Each digit of a cord-driven prosthetic hand has its own slack adjuster, and this is the sliding piece to which the 1 mm cord is tied. It moves in a channel 4.8 mm square with 0.5 mm corner radii, 29 mm deep from the block's front face. A 2.2 x 19 mm tapping screw comes through the 3 mm rear wall and must let the cord out by 2 mm and draw it in by 6 mm from the middle setting. The worst cord runs to a point 37 mm ahead of the front face, 26 mm to the side and 9 mm below, and pulls 75 N if the hand is blocked. With five to an arm, 150 are made a year.

The side pull decides this piece. I print it in PLA lying down, so that the cord pulls along the layers.

A 4.4 mm square slides with 0.2 mm a side. At 26 mm long it stands 3 mm out at the middle setting and leaves 6 mm behind it for drawing in. Let out, it stands 5 mm proud. There 75 N on the slant gives about 22 MPa in bending and 3 MPa in tension, within PLA's roughly 50 MPa. At the edge of the cord's eye I estimate 30 MPa, to be tested.

The cord is tied through a 1.5 mm eye, 3 mm from the nose. Its loop lies in a groove 1.2 mm wide, 1 mm deep above and below and 0.5 mm at the nose. A groove 0.8 mm deep would be too shallow for it to follow the pin freely into the channel: a 2.8 mm bar and two 1 mm cords measure 4.8 mm, all the height there is. The bar inside the groove is therefore 2.4 mm high, which leaves the cord 0.2 mm a side. Sharp rims at the eye, where the cord turns square, would chafe it, so the bar is rounded to 0.8 mm there as well as at the nose. For this the eye's front is flat across the groove. The bar is 1.7 mm long, and 75 N puts about 11 MPa of shear on its two ends, of 3.5 mm² each.

A 1.7 mm pilot hole, 17.5 mm deep and drilled clean, takes the screw. It ends 8.5 mm from the nose, so the bent section is solid.

CAD program (OpenSCAD, mm):

```openscad
/*
Tension pin.

Origin in the middle of its nose, which stands 3 mm ahead of the block's front face at the middle setting.
X runs back toward the screw, and Z is up.
*/

$fn = 96;
eps = 0.01;

PIN_W = 4.4;
PIN_L = 26;
PIN_CHAMFER = 0.4;
// the cord is tied through the eye, and its loop lies in a groove round the nose
PIN_EYE = 3;
EYE_D = 1.5;
LOOP_W = 1.2;
LOOP_DEPTH = 1;
// the bar inside the loop ends just ahead of the round eye, whose front it makes flat
BAR_L = 1.7;
BAR_ROUND = 0.8;
PILOT_D = 1.7;
PILOT_L = 17.5;

// A box from x = 0, centred on the X axis, with all its edges chamfered by c.
module chamfered_bar(l, w, c) {
    translate([l / 2, 0, 0])
        hull() {
            cube([l, w - 2 * c, w - 2 * c], center = true);
            cube([l - 2 * c, w, w - 2 * c], center = true);
            cube([l - 2 * c, w - 2 * c, w], center = true);
        }
}

// the loop's groove, round a bar whose edges are rounded at the nose and at the eye
module loop_groove() {
    bar_h = PIN_W - 2 * LOOP_DEPTH;
    rotate([90, 0, 0])
        linear_extrude(height = LOOP_W, center = true)
            difference() {
                translate([-eps, -PIN_W / 2 - eps])
                    square([PIN_EYE + eps, PIN_W + 2 * eps]);
                translate([LOOP_DEPTH / 2, -bar_h / 2])
                    offset(r = BAR_ROUND)
                        translate([BAR_ROUND, BAR_ROUND])
                            square([BAR_L - 2 * BAR_ROUND, bar_h - 2 * BAR_ROUND]);
            }
}

difference() {
    chamfered_bar(PIN_L, PIN_W, PIN_CHAMFER);
    translate([PIN_EYE, 0, 0])
        cylinder(d = EYE_D, h = PIN_W + 2 * eps, center = true);
    loop_groove();
    translate([PIN_L - PILOT_L, 0, 0])
        rotate([90, 0, 90])
            cylinder(d = PILOT_D, h = PILOT_L + eps);
}
```
